This is one of two arms that cross on a screw in a needle holder rolled between finger and thumb. Squeezing shuts the jaws, with the handles still 3.4 degrees apart.

Measure x back from the pivot axis, z from the plane where the arms overlap.

- Screw: shoulder 2.17 mm across, 0.91 long from z 0; head 2.9 across, 0.79 thick, to end flush.
- Carbide insert, 0.3 thick: x -16.5 to -7.05.
- Lock part at x 84, turned 2.3° toward +z, 2.4 below the handle's flat side: foot 8 × 3.2, two 1.05 holes 5.4 apart.
- Spring leaf, 3.8 wide: M1.6 × 1.6 screw at x 157.5.
- At x 115, z -2, the handles must stop 2.4 apart, against a land level with the other handle's flat side.
- Hook on the other handle, which catches the lug at the lock part's end: 3.4 proud of that handle's flat side at x 105 to 109, z -1 to 1. Its blade, 0.3 thick, runs back past the stop at z 1.

Fingers press at x 90 with 10 N, by accident 80 N. Wet gloves, steam at 134 °C. 1,500 a year.

At 1,500 a year forging dies barely pay, so the arm is cut from 420 stainless bar and hardened. Just behind the joint it is only about 1.7 by 2.4 mm along the slanted shoulder: 10 N × 86 mm / 1.6 mm³ is near 540 MPa, under half of yield.

The joint is halved to 1.7 mm. Its eye is 2.2 mm across and 0.9 deep, which leaves 0.03 mm of play and 0.01 mm of end play. A 3 mm counterbore sinks the head. Round undercuts at the shoulders and jaw root let the grinding wheel run out after hardening.

The grip is half of an 8.5 mm round, with knurling 0.4 mm deep for wet gloves. Inside, two 1 mm studs locate the lock part. A post 1.8 mm across and 2.4 high forms the stop: 80 × 90/115 = 63 N puts 25 MPa on it. It lies within the bar, so it is milled from the solid.

The part in build123d (millimetres):

```python
"""Upper arm."""

from functools import cache
from math import asin, cos, degrees, pi, radians, sin, tan
from build123d import *

SPLAY = 3.4  # degrees between the handles when the jaws meet, as their faces are ground; what is left springs the shanks and works the catch
TIP, TIP_R, NOSE_R = -16.5, 0.55, 0.3
JOINT_X, JOINT_R = -3, 2.4
SHANK_X, SHANK_R = 70.5, 3.8
NECK_W, NECK_R = 0.9, 3.5  # groove ahead of the grip
GRIP_X, GRIP_R, GRIP_SIDE = SHANK_X + NECK_W, 4.25, 3.9  # flats smooth both edges of the knurl
KNURL_PITCH, KNURL_ROWS, KNURL_STARTS, KNURL_DEEP, KNURL_ANGLE = 1.4, 59, 18, 0.4, 110  # cut on the full round, before it is halved
TAIL_X, TAIL_R = GRIP_X + KNURL_ROWS * KNURL_PITCH, 3.7
END, END_EDGE = 163.5, 0.8
SIDE, SIDE_SLOPE = 1.7, 0.027  # side flats: half the thickness at the pivot, and its rise
BACK, BACK_SLOPE, BACK_X, BACK_R = 2.05, 0.015, 61, 25  # facet on the shank's back, and its run-out
LAP, LAP_GAP, LAP_SLANT = 4.7, 0.35, 30
JAW_ROOT_R, UNDERCUT_R, UNDERCUT_DEEP = 1, 0.75, 0.2  # round undercuts at the jaw's root and the lap's shoulders, in which the grinding wheel runs out
TROUGH_R, TROUGH_DEEP, TROUGH_FROM, TROUGH_TO, TROUGH_RAMP = 3, 1.8, 68, 150, 10
RISE_FROM, RISE_TO = 108, 118  # the trough leaves the face between these
PAD_FROM, PAD_TO, PAD_W, PAD_DEEP = 100.5, 125.5, 5.5, 1.5  # there its floor is a flat pad
STOP_X, STOP_Z, STOP_D, STOP_H = 115, -2, 1.8, 2.4  # the last stop is a post left standing on the upper arm
LAND_L, PASS_W = 4, 3.5  # it meets a land on the lower arm, and the hook's blade passes beside both
FLUTE_R, FLUTE_DEEP = 6, 0.4  # the trough goes on through the tail as a shallow flute
INSERT_X = -7
INSERT_T, BRAZE = 0.3, 0.05
TOE = 0.25  # degrees; the faces are ground so that the tips meet first and hold a thread
THREAD = 1.6
PITCH = 0.35
HEAD_BORE = 3
EYE = 2.2
EYE_DEEP = 0.9
PEEN_D = 2  # countersink for the screw's peened end, in the other arm only
BLIND_TAP = 2.35
BLIND_DRILL = 2.9
LEAF_X = 157.5
BED_L, BED_W = 12.5, 4.1  # a leaf lies down on this flat, and so is never bent past straight
CATCH_X = 106
CATCH_SPAN = 22
CATCH_DEEP = 2.4
STUD_D, STUD_X = 1, 2.7  # two studs are left standing in the seat; they locate the foot, which is brazed down
SEAT_BACK, SEAT_FRONT, SEAT_W, SEAT_R = -5, 8, 4.1, 0.75
BLADE_Y = 1.5  # the blades are folded up from their feet, not twisted
BLADE_STEP = 1.2  # between the blades, so that the lug comes down on the hook's roof and goes up behind it
SLANT = tan(radians(LAP_SLANT))
UNDERCUT_X = (LAP + LAP_GAP) * cos(radians(LAP_SLANT)) - UNDERCUT_R
CATCH_SKEW = degrees(asin((BLADE_Y - BLADE_STEP / 2) / CATCH_SPAN))
JAW = Rot(0, 0, -SPLAY / 2) * Pos(TIP, 0) * Rot(0, 0, -TOE) * Pos(-TIP, 0)  # its plane y = 0 is the gripping face
LEAF_SEAT = Pos(LEAF_X, FLUTE_DEEP) * Rot(90, 0, 180)
LUG_SEAT = Pos(CATCH_X - CATCH_SPAN, CATCH_DEEP) * Rot(90, 0, CATCH_SKEW)
PAD = Pos(0, PAD_DEEP) * Rot(90, 0, 0)
STUDS = [(-STUD_X, 0), (STUD_X, 0)]
TROUGHS = (TROUGH_FROM, RISE_FROM), (RISE_TO, TROUGH_TO)
ABOVE, BELOW, AHEAD = (Align.CENTER, Align.CENTER, Align.MIN), (Align.CENTER, Align.CENTER, Align.MAX), (Align.MIN, Align.CENTER)


def side_flat(x):
    return SIDE + SIDE_SLOPE * x


def jaw_face(x, under=0):
    return (JAW * Pos(x, -under)).position.Y


def insert_seat(x):
    return jaw_face(x, under=INSERT_T + BRAZE)


RIM_Y = jaw_face(-LAP) - UNDERCUT_DEEP + JAW_ROOT_R * (1 - sin(radians(LAP_SLANT)))
RIM_FOOT = (RIM_Y * SLANT - LAP, RIM_Y)  # where the lap's slanted end runs into the round at the jaw's root
JAW_ROOT = (Pos(RIM_FOOT) * Rot(0, 0, -LAP_SLANT) * Pos(-JAW_ROOT_R, 0)).position


def back_facet():
    with BuildLine(mode=Mode.PRIVATE):
        facet = Line((TIP, BACK + BACK_SLOPE * TIP), (BACK_X, BACK + BACK_SLOPE * BACK_X))
        run_out = JernArc(facet @ 1, facet % 1, BACK_R, 20)
    return facet, run_out


def trough_floor(start, end):
    """A straight, and an arc at each end that leaves the face."""
    with BuildLine(mode=Mode.PRIVATE) as path:
        floor = Line((start + TROUGH_RAMP, TROUGH_DEEP), (end - TROUGH_RAMP, TROUGH_DEEP))
        TangentArc(floor @ 0, (start, -0.1), tangent=(-1, 0))
        TangentArc(floor @ 1, (end, -0.1), tangent=(1, 0))
    return path.wire()


def pad_slots(tapped):
    """Place, both centres and width: ahead of the land, behind it, and past it on the hook's side."""
    ahead, behind = STOP_X - (LAND_L + PAD_W) / 2, STOP_X + (LAND_L + PAD_W) / 2
    aside = Pos(0, (-1 if tapped else 1) * (PAD_W - PASS_W) / 2)
    return (PAD, PAD_FROM, ahead, PAD_W), (PAD, behind, PAD_TO, PAD_W), (PAD * aside, ahead, behind, PASS_W)


def pyramids():
    """A half round of them: the grooves cross at every other node, and a point stands at each node between."""
    def node(i, k):
        r, a = GRIP_R - KNURL_DEEP + (i + k) % 2 * KNURL_PITCH / 2 / tan(radians(KNURL_ANGLE / 2)), k * pi / KNURL_STARTS
        return GRIP_X + i * KNURL_PITCH / 2, r * sin(a), r * cos(a)

    along, around = range(2 * KNURL_ROWS + 1), range(KNURL_STARTS + 1)
    grooves = [(i, k, j) for i in along[:-1] for k in around for j in (k - 1, k + 1) if (i + k) % 2 == 0 and j in around]
    flanks = [[node(i, k), node(i + 1, j), point] for i, k, j in grooves for point in (node(i + 1, k), node(i, j))]
    ends = [[node(i, k) for k in around] for i in (0, along[-1])]
    inside = [node(i, 0) for i in along] + [node(i, KNURL_STARTS) for i in reversed(along)]
    return Solid(Shell([Face(Wire.make_polygon(corners)) for corners in [*flanks, *ends, inside]]))


@cache
def knurled_grip():
    """The bar's own face blunts the points, and the flats take off the teeth along the edges."""
    with BuildPart() as grip:
        with BuildSketch(Plane.YZ):
            Circle(GRIP_R)
            Rectangle(3 * GRIP_R, 2 * GRIP_SIDE, mode=Mode.INTERSECT)
        extrude(amount=END)
        add(pyramids(), mode=Mode.INTERSECT)
    return grip.part


catch_seat = LUG_SEAT
tapped = False

far = GRIP_R + 1
with BuildPart() as hollows:
    for start, end in TROUGHS:
        with BuildSketch(Plane.YZ.offset(start + TROUGH_RAMP)), Locations((TROUGH_DEEP - TROUGH_R, 0)):
            Circle(TROUGH_R)
        sweep(path=trough_floor(start, end))
    with Locations((END, FLUTE_DEEP - FLUTE_R)):
        Cylinder(FLUTE_R, 2 * (END - TROUGH_TO + TROUGH_RAMP), rotation=(0, 90, 0))
    with BuildSketch(LEAF_SEAT), Locations((BED_L / 2, 0)):
        SlotCenterToCenter(BED_L, BED_W)
    with BuildSketch(catch_seat):
        with Locations((SEAT_BACK, 0)):
            RectangleRounded(SEAT_FRONT - SEAT_BACK, SEAT_W, SEAT_R, align=AHEAD)
        with Locations(STUDS):
            Circle(STUD_D / 2, mode=Mode.SUBTRACT)
    for place, start, end, width in pad_slots(tapped):
        with BuildSketch(place), Locations(((start + end) / 2, 0)):
            SlotCenterToCenter(end - start, width)
    extrude(amount=TROUGH_R)
    with Locations(LEAF_SEAT):
        Cylinder(THREAD / 2, BLIND_TAP, align=BELOW)
        Cylinder((THREAD - PITCH) / 2, BLIND_DRILL, align=BELOW)
with BuildPart() as part:
    with BuildSketch() as profile:  # jaw, joint, shank and neck; tail
        Polygon((TIP, 0), (GRIP_X, 0), (GRIP_X, NECK_R), (SHANK_X, NECK_R), (SHANK_X, SHANK_R), (JOINT_X, JOINT_R), (TIP, TIP_R), align=None)
        fillet(profile.vertices().sort_by_distance((TIP, TIP_R))[0], NOSE_R)
        Polygon((TAIL_X, 0), (END, 0), (END, TAIL_R), (TAIL_X, TAIL_R), align=None)
        fillet(profile.vertices().sort_by_distance((END, TAIL_R))[0], END_EDGE)
    revolve(axis=Axis.X)
    with BuildSketch(Plane.XZ):  # side flats
        Polygon((TIP, side_flat(TIP)), (GRIP_X, side_flat(GRIP_X)), (GRIP_X, far), (TIP, far), align=None)
        mirror(about=Plane.XZ)
    extrude(amount=far, both=True, mode=Mode.SUBTRACT)
    with BuildSketch():
        with BuildLine():  # back facet
            facet, run_out = back_facet()
            add([facet, run_out])
            Polyline(run_out @ 1, (TIP, far), facet @ 0)
        make_face()
        Polygon((LAP, 0), (LAP - far * SLANT, -far), (END, -far), (END, 0), align=None)  # inner face
        Polygon((TIP, insert_seat(TIP)), (INSERT_X, insert_seat(INSERT_X)), (INSERT_X, jaw_face(INSERT_X)),
                (JAW_ROOT.X, jaw_face(JAW_ROOT.X)), RIM_FOOT, (far * SLANT - LAP, far), (TIP, far), align=None)  # jaw face
        with Locations(JAW_ROOT):
            Circle(JAW_ROOT_R)
    extrude(amount=far, both=True, mode=Mode.SUBTRACT)
    with BuildSketch(Plane.XZ.rotated((0, 0, LAP_SLANT))):  # half lap, undercut along both shoulders
        Rectangle(2 * UNDERCUT_X, far, align=(Align.CENTER, Align.MAX))
        with Locations([(x, UNDERCUT_DEEP - far / 2) for x in (-UNDERCUT_X, UNDERCUT_X)]):
            SlotOverall(far, 2 * UNDERCUT_R, rotation=90)
    extrude(amount=2 * far, both=True, mode=Mode.SUBTRACT)
    with Locations((0, 0, SIDE)):
        if tapped:
            CounterSinkHole(THREAD / 2, PEEN_D / 2, counter_sink_angle=90)
        else:
            CounterBoreHole(EYE / 2, HEAD_BORE / 2, SIDE - EYE_DEEP)
    add(knurled_grip())
    if not tapped:
        with Locations((STOP_X, 0, STOP_Z)):
            Cylinder(STOP_D / 2, STOP_H, rotation=(90, 0, 0), align=ABOVE)
    add(hollows.part, mode=Mode.SUBTRACT)

result = part.part
```
